- Gives the screws of one door hinge their thread, inside an oven's cabinet. With two hinges an oven, we need 4,000 a year.
- Datum: the middle screw.
- Hinge: three M5 screws in an upright row, 36 mm apart. They come through leaf, shell and a 2 mm steel post, and stand 6 mm out of the post's inner face.
- Room on that face: the post's bends begin 9 mm in front of the row and 50 mm below the middle screw. Buffer nuts begin 22 mm behind the row.
- Load: the open door's weight and someone leaning on it pull the upper hinge's pin with 81 + 249 = 330 N, 23 mm in front of the screws. The leaf tilts on its edge, 12 mm behind them: 330 x 35 / 12 / 3 = 321 N a screw.
- Nobody can reach behind with a spanner once the cabinet is closed.

One tapped plate serves all three screws and needs no spanner behind it. I cut it by laser from 5 mm S235, then drill and tap it in a jig. It is spot welded to the post and coated with the cabinet, with plugs in its threads, since the coat would jam the screws.

The thickness follows from the screws, which stand 6 mm out of the post: they pass right through 5 mm and use all of it. That is six turns of M5, where the post's own 2 mm would give two and a half. Under 321 N the thread sees about 321 / (3.14 x 5 x 5 / 2) = 8 MPa, so tightening loads it far more than the door does.

At 14 mm wide, the plate stays 2 mm clear of the bend in front. At 88 mm long, it reaches 8 mm past the outer holes and ends 6 mm before the lower bend. The corners are rounded to 2 mm.

The part in OpenSCAD (millimetres):

```openscad
// Cabinet nut plate.

$fn = 96;

M5 = [5, 0.8];
PLATE_W = 14;
PLATE_PITCH = 36;
THREE_HOLES = [-PLATE_PITCH, 0, PLATE_PITCH];
CABINET_NUT_PLATE = [88, 5, THREE_HOLES];
eps = 0.01;

// Tapped M5; spot welded behind a hinge. The upright row of screws lies along x here.
// Origin: the middle screw, on the post's inner face; z points into the cabinet
module nut_plate(length, thick, holes) {
    difference() {
        linear_extrude(thick)
            offset(r = 2)
                square([length - 2 * 2, PLATE_W - 2 * 2], center = true);
        for (x = holes)
            translate([x, 0, -eps])
                cylinder(d = M5[0], h = thick + 2 * eps);
    }
}

nut_plate(CABINET_NUT_PLATE[0], CABINET_NUT_PLATE[1], CABINET_NUT_PLATE[2]);
```
